- Lies under the folded top edge of an enclosure's side wall. It receives the bolts of the roof members, which are fitted from above when nobody can hold a nut below.
- Datum: wall's outer face, mid-depth, underside of the top flange.
- The flange is 3 mm thick and 34.5 mm wide. The wall's inner bend ends 6 mm from the outer face.
- Four M8 x 20 bolts come down 20 mm from the outer face, at ±124 and ±868 mm. They first pass 2 or 3 mm of roof member and the flange.
- Other bars on the wall start 12 mm below the flange. None lies under a bolt: the nearest ends 27 mm from a bolt's axis, measured along the wall.
- The stay of an open 52 kg cover presses on the flange about 430 mm from mid-depth, with 52 x 9.81 x 415 x cos 65° / 216 x 0.76 ≈ 310 N.
- Outdoors, under the roof.
- 160 a year.

Four loose nuts would hold the bolts but leave a 3 mm flange to carry the stay's 310 N between them. One continuous strip does both jobs. It is 25 x 8 mm flat S235, sawn to length, drilled and tapped, then welded under the flange and powder-coated with the wall.

- **Thickness 8 mm:** this gives an M8 bolt one diameter of thread. It also makes the strip (8/3)³ ≈ 19 times as stiff as the same width of flange, so the stay's load spreads along the wall. There is still 4 mm to the bars below. The bolts' ends stand out 6 or 7 mm under the strip, but they come down beside those bars.
- **Width 25 mm:** centred on the bolts, it reaches from 7.5 to 32.5 mm. That clears the wall's bend by 1.5 mm and stays under the flange.
- **Length 1761 mm:** it ends 12.5 mm beyond the outer bolts.

The model, in build123d:

```python
"""Top nut strip. Stiffens a wall's top flange from below, and takes the bolts of the rails and the roof support.
Drawn upside down: z = 0 lies against the flange's underside and z runs down. x runs along the wall from mid-depth, on the bolts' line 20 mm inside the wall's outer face"""

from build123d import *

CUT = Mode.SUBTRACT
DEPTH = 1880
STRIP_W = 25
STRIP_T = 8
RAIL_BOLT_D = 72
GUTTER_BOLT_Y = 124
TOP_BOLT_Y = [s * y for s in (-1, 1) for y in (GUTTER_BOLT_Y, DEPTH / 2 - RAIL_BOLT_D)]
length = 2 * max(TOP_BOLT_Y) + STRIP_W
width = STRIP_W
thick = STRIP_T
holes = TOP_BOLT_Y
hole = 8

with BuildPart() as bar:
    with BuildSketch():
        Rectangle(length, width)
        with Locations(*((x, 0) for x in holes)):
            Circle(hole / 2, mode=CUT)
    extrude(amount=thick)

result = bar.part
```
